- The running surface of a robotic mower's drive wheel. It has to push on wet grass without tearing the turf.
- Datum: the wheel's axis and the middle plane of its rim.
- Rim: glass-filled polypropylene, 202 mm across in the middle and 201.6 at the edges, 29 mm wide.
- Rolling diameter: 220 mm, which sets speed and ride height.
- Push: 23 N per wheel on a 30% slope, twice that when one pushes alone; upright load up to 108 N.
- It must not creep round the rim or come off sideways, at 8 N·m when the drive stalls.
- 80,000 a year. The moulding shop has no two-shot press.
- Sun, mud, frost.

A separate tyre would need a lock against creep and a worker to stretch it on. Moulding TPE round the finished wheel makes the bond in the press, and an ordinary press can do it with the wheel loaded as an insert.

- A skin about 4 mm thick covers the whole rim, so the bond has the full 29 mm of width to hold the stall torque.
- Lugs stand 5 mm above the skin to reach 220 mm. Each is about 7 mm wide where it leaves the skin and 4.8 mm at its tip, with rounded corners, so it presses into turf and sheds mud.
- There are two rows of 24, one on each side of the middle plane, staggered by half a pitch. A lug comes down every 7.5°, or 14 mm of travel, which keeps the wheel from thumping on hard paths.
- Skin and lugs taper from the middle plane to both edges, where the mould's halves draw off.

The model, in build123d:

```python
"""Tread. The wheel's axis is z, which points away from the mower; the middle plane of the rim lies at z = 19.5."""

import math
from build123d import *

DRAFT = 1
WALL_DRAFT = 1.5
WHEEL_R = 110
WHEEL_W = 29
RIM_R = 101
TREAD_R = 105
LUGS = 24
RIM_START = 5


def tan(degrees):
    return math.tan(math.radians(degrees))


def section(*points):
    """A half section (r, z), to be revolved about z; a third number is the radius of that corner."""
    if any(len(point) > 2 for point in points):
        return Face(Plane.XZ * outline([(*point, 0)[:3] for point in points], 0))
    return Face(Wire.make_polygon([(r, 0, z) for r, z in points]))


def outline(points, z, grow=0):
    """A closed line round corners (x, y, radius) that run anticlockwise, grown by so much."""
    places, runs = [Vector(p[0], p[1], z) for p in points], []
    for k, here in enumerate(places):
        a, b = (here - places[k - 1]).normalized(), (places[(k + 1) % len(places)] - here).normalized()
        turn = math.atan2(a.cross(b).Z, a.dot(b))
        out = Vector(a.Y + b.Y, -a.X - b.X).normalized()
        corner = here + out * (grow / math.cos(turn / 2))
        r = max(points[k][2] + math.copysign(1, turn) * grow, 0.2) if points[k][2] else 0
        reach, sink = r * abs(math.tan(turn / 2)), math.copysign(r / math.cos(turn / 2) - r, turn)
        runs.append((corner - a * reach, corner - out * sink, corner + b * reach) if r else (corner,))
    edges = []
    for run, after in zip(runs, runs[1:] + runs[:1]):
        if len(run) > 1:
            edges.append(Edge.make_three_point_arc(*run))
        edges.append(Edge.make_line(run[-1], after[0]))
    return Wire(edges)


def tapered(points, z0, z1, grow=0, draft=DRAFT):
    """A body on such an outline at z0, which narrows by its draft toward z1."""
    return Solid.make_loft([outline(points, z0, grow), outline(points, z1, grow - abs(z1 - z0) * tan(draft))], ruled=True)


WHEEL_FACE = RIM_START + WHEEL_W
WHEEL_PARTING = RIM_START + WHEEL_W / 2

with BuildPart() as tread:
    revolve(section((RIM_R - 0.2, RIM_START), (TREAD_R - 0.5, RIM_START), (TREAD_R, WHEEL_PARTING), (TREAD_R - 0.5, WHEEL_FACE),
                    (RIM_R - 0.2, WHEEL_FACE), (RIM_R, WHEEL_PARTING)), Axis.Z)
    for start, edge in ((0, RIM_START), (180 / LUGS, WHEEL_FACE)):  # two staggered rows of lugs
        lug = [(RIM_R + 2, -4, 0), (WHEEL_R, -2.4, 0.8), (WHEEL_R, 2.4, 0.8), (RIM_R + 2, 4, 0)]
        with PolarLocations(0, LUGS, start):
            add(tapered(lug, WHEEL_PARTING, edge, 0, WALL_DRAFT))

result = tread.part
```
